Children will hook a finger into this toy robot's hand and pull. It should look like a curled, open hand, turn at the wrist, and stay on.

- Datum: the hand's centre, with the forearm above it.
- The forearm's floor has its underside 10.3 mm above the centre. It is 1.6 mm thick and has a 6.2 mm hole. It is split in two and closes round the hand's stem.
- Above the floor an O-ring of 1 mm cord holds the hand's setting, and must be squeezed to 0.78 mm.
- A screw tube crosses the forearm over the stem. Its underside is 14.5 mm above the centre.
- A guard on the forearm leaves a radius of 10.3 mm about the wrist axis at 4 mm above the centre, and 10.5 mm at its tip, 2.6 mm above the centre.
- Load: briefly 67 N straight away from the forearm, at the bottom of the grip.
- One shape for both arms; 400,000 a year.

An open ring loaded at its bottom works like a hook: the wall opposite the gap takes all the bending. I make the ring 17.4 mm outside, 13 mm long and 12 mm in the bore, which turns inside the guard, and shift the bore 0.6 mm toward the gap. The loaded wall is then 3.3 mm thick. With 67 N at a lever of 7.65 mm the stress is about 25 MPa before the effect of curvature, and ABS yields near 42. A centred bore would leave 2.7 mm and about 36 MPa.

The stem is 6 mm thick with an 8.2 mm head, so it is held by the closing forearm and needs no fastener. The head sits 2.38 mm above the underside of the floor: 1.6 mm of floor and 0.78 mm for the O-ring. Its top is 14.2 mm above the centre, and so clears the screw tube by 0.3 mm.

It is injection moulded, parted through the middle of ring and stem, so the ring tapers both ways. A slide cores a 2.5 mm hole down the stem to keep its wall even.

CAD program (build123d, mm):

```python
"""Hand. An open ring on a collar and a headed peg; its origin is the ring's centre."""

import math
from build123d import *

DRAFT = 1.0
CORE_DRAFT = 0.7  # posts, ribs and cored holes
WRIST_Z = -15.9
WRIST_D = 6
WRIST_CORE_D = 2.5
WRIST_FLOOR = 1.6
HAND_Z, HAND_D, HAND_BORE, HAND_L, HAND_GAP, HAND_GAP_ANGLE = -26.2, 17.4, 12, 13, 3.4, 25
HAND_OFFSET = 0.6  # the bore lies toward the gap, so that the ring is thickest where a pull bends it
CORD_GAP = 0.78


def slope(angle):
    return math.tan(math.radians(angle))


def peg(at, z0, z1, d, draft=CORE_DRAFT, on=Plane.XY):
    """A pin or hole that is d across at z0, and widens by its draft toward z1."""
    foot = Plane(on.from_local_coords((*at, z0)), x_dir=on.x_dir, z_dir=on.z_dir * math.copysign(1, z1 - z0))
    length = abs(z1 - z0)
    return Solid.make_cone(d / 2, d / 2 + length * slope(draft), length, foot) if draft else Solid.make_cylinder(d / 2, length, foot)


def outline(points, radius=0):
    """A flat polygon with round corners: one radius, or one for each corner."""
    face = Face(Wire.make_polygon([(*p, 0) for p in points]))
    for p, r in zip(points, radius if isinstance(radius, list) else [radius] * len(points)):
        if r:
            face = face.fillet_2d(r, [face.vertices().sort_by_distance((*p, 0))[0]])
    return face


def rectangle(x0, x1, y0, y1, radius=0):
    return outline([(x0, y0), (x1, y0), (x1, y1), (x0, y1)], radius)


def prism(face, z0, z1, draft=0, on=Plane.XY):
    """The face at z0, extruded to z1; it narrows by its draft."""
    way = on.z_dir * (z1 - z0)
    foot = face.moved(on.offset(z0).location)
    foot = foot if foot.normal_at().dot(way) > 0 else -foot
    return Solid.extrude_taper(foot, foot.normal_at() * way.length, draft) if draft else Solid.extrude(foot, way)


def turned(points, axis=Axis.Z, radius=0):
    """A body of revolution from (radius, place along the axis)."""
    return Solid.revolve(outline(points, radius).moved(Plane.XZ.location), 360, Axis.Z).moved(Plane(axis.position, z_dir=axis.direction).location)


FRONT = Plane.XZ  # across, up, forward


def rib(x0, x1, z0, z1, start, end, on=FRONT):
    """A rib that has that section at start, and thickens by its draft toward the wall at end."""
    more = abs(end - start) * slope(CORE_DRAFT)
    return prism(rectangle(min(x0, x1) - more, max(x0, x1) + more, z0 - more, z1 + more), end, start, CORE_DRAFT, on)


def wrist_core():
    """The hole that keeps the wall of the hand's peg even"""
    return peg((0, 0), HAND_BORE / 2 + 2.2, 40, WRIST_CORE_D)


r, bore, end, lean = HAND_D / 2, HAND_BORE / 2, HAND_L / 2, HAND_L / 2 * slope(DRAFT)
stem, floor = WRIST_D / 2, WRIST_Z - HAND_Z
with BuildPart() as hand:
    with BuildSketch():
        add(outline([(r, 0), (r - lean, end), (0, end), (0, -end), (r - lean, -end)], [0, 0.8, 0, 0, 0.8]))
    revolve(axis=Axis.Y)
    half = [(bore, 0), (bore + lean, end - 0.4), (bore + lean + 0.5, end + 0.1), (0, end + 0.1)]
    add(turned([(x, -y) for x, y in half[:0:-1]] + half, Axis((-HAND_OFFSET, 0, 0), (0, 1, 0))), mode=Mode.SUBTRACT)
    add([rib(-12, -3, -HAND_GAP / 2, HAND_GAP / 2, 0, s * 8).moved(Rot(0, -HAND_GAP_ANGLE, 0)) for s in (1, -1)], mode=Mode.SUBTRACT)
    head, rim = floor + WRIST_FLOOR + CORD_GAP, stem + 1.1
    add(turned([(0, r - 2), (rim, r - 2), (rim, floor - 0.03), (stem, floor + 0.01), (stem, head), (rim, head + 0.05), (rim, head + 1.4), (0, head + 1.5)],
               radius=[0, 0, 0, 0.4, 0.3, 0, 0, 0]))
    add(wrist_core(), mode=Mode.SUBTRACT)

result = hand.part
```
